An H13 panel filter, 610 x 610 mm with a frame rim 20 mm wide, is clamped against a flat steel wall with a 570 mm square opening on the same centre. Any air that slips past the rim reaches the cleanroom side unfiltered. Clamps bottom out on spacers and leave a gap of 4 mm between rim and wall, give or take 0.5 mm for the filter's depth. Up to 250 Pa tries to push the filter off the wall. Design the seal; it is replaced with the filter, at temperatures from -5 to 45 °C, and 600 a year go into new units.

The gap varies by 0.5 mm either way, so the seal must be thick enough not to notice. At 6 mm free, foam in a 4 mm gap is squeezed by 33%, and by 25 to 42% at the limits. A 3 mm foam set to 2 mm would swing from 17 to 50%.

Closed cells keep air from seeping through the foam itself. The frame is cut in one piece with a rule die, so no joint lies in the leak path.

Outside it matches the filter, 610 mm square with 3 mm corners, and is stuck to the rim by eye. The strip is 18 mm wide. That leaves its inner edge 2 mm back from the opening, so squeezed foam doesn't bulge into the air stream. The clamps take the 250 Pa, about 80 N, and their spacers set the gap.

The part in CadQuery (millimetres):

```python
"""Filter gasket."""

import cadquery as cq

HEPA_FOAM = 6
FOAM_R = 3
HEPA = 610
HEPA_RIM = 20

size = (HEPA, HEPA)
border = (HEPA_RIM - 2,) * 2
t = HEPA_FOAM

foam = cq.Workplane("XY").rect(*size).extrude(t).edges("|Z").fillet(FOAM_R)
window = (
    cq.Workplane("XY")
    .rect(size[0] - 2 * border[0], size[1] - 2 * border[1])
    .extrude(t)
    .edges("|Z")
    .fillet(FOAM_R)
)

result = foam.cut(window)
```
